- Carries the soft tyre of a small driven wheel under a toy robot's foot.
- Axle: 2 mm steel, knurled from 1.5 to 7 mm outboard of the wheel's inner face, ending 8 mm from that face.
- Tyre: soft, 28 mm outside, 22.6 mm bore, 7 mm wide. A groove 0.4 mm deep and 1.6 mm wide runs round the middle of its bore. It must not creep off when the robot spins.
- Space between gearbox and sole: 9.6 mm along the axle.
- Load: 2 N of weight, and 120 N mm when the motor drives against a stalled wheel.
- Dust and hair from hard floors. 200,000 a year.

All the torque passes through a 2 mm axle: 120 N mm is 120 N at its surface. A smooth press fit in plastic would be doubtful, so the hub grips the knurl. Its bore is 1.97 mm and runs the full 8 mm, in a hub 5.5 mm across, which leaves a wall of about 1.75 mm. Small lead-ins at both ends start the axle straight.

The rim is 23 mm, so the 22.6 mm tyre is stretched by nearly 2 per cent and grips. A bead 0.4 mm high round the middle fits the tyre's groove and holds it against side forces.

Between hub and rim there is only a 1.5 mm web at the inner face, with six ribs of 1 mm to carry the torque. Walls stay near 1.5 mm, so the wheel cools evenly and runs true. ABS is stiff enough, and the wheel is injection moulded with the parting line on the bead, under the tyre.

The part in OpenSCAD (millimetres):

```openscad
// Drive wheel.

$fn = 96;
eps = 0.01;

RIB_DRAFT = 0.6;
PRESS = 0.03;
SHAFT = 2;
RIM_D = 23;
WHEEL_WIDE = 8;
WHEEL_HUB = 5.5;
BEAD = [0.4, 0.8];

r = RIM_D / 2;
hub = WHEEL_HUB / 2;

// A bar along X from x0 to x1, as wide as given at z1, that widens toward z0 by the draft.
module rib(x0, x1, width, z0, z1) {
    top = width / 2;
    foot = top + (z1 - z0) * tan(RIB_DRAFT);
    translate([x0, 0, 0])
        rotate([90, 0, 90])
            linear_extrude(x1 - x0)
                polygon([[-foot, z0], [foot, z0], [top, z1], [-top, z1]]);
}

module gear_bore(d, z0, z1) {
    rotate_extrude()
        polygon([
            [0, z0 - eps], [d / 2 + 0.25, z0 - eps], [d / 2 + 0.25, z0],
            [d / 2, z0 + 0.3], [d / 2, z1 - 0.3],
            [d / 2 + 0.25, z1], [d / 2 + 0.25, z1 + eps], [0, z1 + eps]
        ]);
}

function bead(r) =
    let (high = BEAD[0], half = BEAD[1])
    [[r, WHEEL_WIDE / 2 - half], [r + high, WHEEL_WIDE / 2], [r, WHEEL_WIDE / 2 + half]];

difference() {
    union() {
        rotate_extrude()
            polygon(concat(
                [[0, 0], [r - 0.4, 0], [r - 0.06, 0.4]],
                bead(r),
                [[r - 0.06, WHEEL_WIDE - 0.4], [r - 0.4, WHEEL_WIDE],
                 [r - 1.4, WHEEL_WIDE], [r - 1.6, 1.5],
                 [hub + 0.1, 1.5], [hub, WHEEL_WIDE], [0, WHEEL_WIDE]]
            ));
        for (i = [0:5])
            rotate([0, 0, i * 60])
                rib(hub - 0.5, r - 1, 1, 1, WHEEL_WIDE - 2.5);
    }
    gear_bore(SHAFT - PRESS, 0, WHEEL_WIDE);
}
```
